- Long side wall of a welded fixture table, 1,500 mm long and 200 high over its top. It stiffens the edge and takes clamps and stops.
- Datum: middle of the table's upper edge.
- The top plate covers it down to 24.5 mm. Its lower edge ends 200 down, where a leg pad 20 mm thick is welded inside at each end, from 605.5 to 725.5 along.
- Users' clamps fit 28 mm holes on a 100 mm pitch, the first row 50 down.
- Four ribs, 12 mm thick, meet its inner face at ±150 and ±450 along, from 24.5 to 74.5 down. Below that they leave room for bolts.
- The short walls butt on the inner face at both ends, from 725.5 outward.
- The table bears 10 kN. Its outside must be flat and square to the top after welding.
- Workshop with weld spatter; 400 a year.

The wall is both structure and clamping face, so I take S355 plate of 25 mm and grind it to 24.5 once the table is welded, stress relieved and pressed flat. The 0.5 mm of stock is too little to take out the weld's distortion alone. The blank is laser cut and finishes at 1,500 × 175.5 mm. The holes are drilled and reamed after welding too, because weld shrinkage would spoil their pitch.

Three rows fit, at 50, 100 and 150 mm down. In line, holes of 28 mm would leave only 22 mm between rows. With the middle row shifted by 50 mm, neighbours are 70.7 mm apart and 42.7 mm of steel stays between them. That makes 15 + 14 + 15 = 44 holes. The ribs at ±150 and ±450 pass between the holes of the top row. They line up with holes of the middle row, where they have already stopped.

The end holes sit 50 mm from the ends and clear the short walls by 11.5 mm. Each mouth has a 1.5 mm chamfer to lead the clamp in. Phosphate and oil protect the face without adding paint to a datum.

The part in FreeCAD (millimetres):

```python
"""Long apron. z = 0 is its inner face, and y = 0 its middle, 112.25 below the table's top; y points up."""

import FreeCAD as App
import Part
from FreeCAD import Vector


def grid(us, vs):
    return [(u, v) for u in us for v in vs]


TABLE = (1500, 1000, 200)
TABLE_GRID = 100
TABLE_HOLE = 28
TABLE_HOLE_LEAD = 1.5
TABLE_WALL = 24.5


def row_of(length, step=TABLE_GRID, margin=TABLE_GRID / 2):
    return [-length / 2 + margin + k * step for k in range(int((length - 2 * margin) / step) + 1)]


def apron_holes(length):
    """Three staggered rows, measured from the table's top."""
    return [(x, y + (TABLE[2] + TABLE_WALL) / 2) for x, y in grid(row_of(length), (-50, -150)) + grid(row_of(length, margin=TABLE_GRID), (-100,))]


def table_holes(spots):
    """Reamed and chamfered once the faces are ground."""
    r = TABLE_HOLE / 2
    level = TABLE_WALL - TABLE_HOLE_LEAD
    bore = Part.makeCylinder(r, level + 1, Vector(0, 0, -1))
    lead = Part.makeCone(r, r + TABLE_HOLE_LEAD, TABLE_HOLE_LEAD, Vector(0, 0, level))
    hole = bore.fuse(lead)
    return [hole.translated(Vector(x, y, 0)) for x, y in spots]


def perforated(length, width, holes):
    blank = Part.makeBox(length, width, TABLE_WALL, Vector(-length / 2, -width / 2, 0))
    return blank.cut(table_holes(holes))


side = TABLE[0]

result = perforated(side, TABLE[2] - TABLE_WALL, apron_holes(side))
Part.show(result)
```
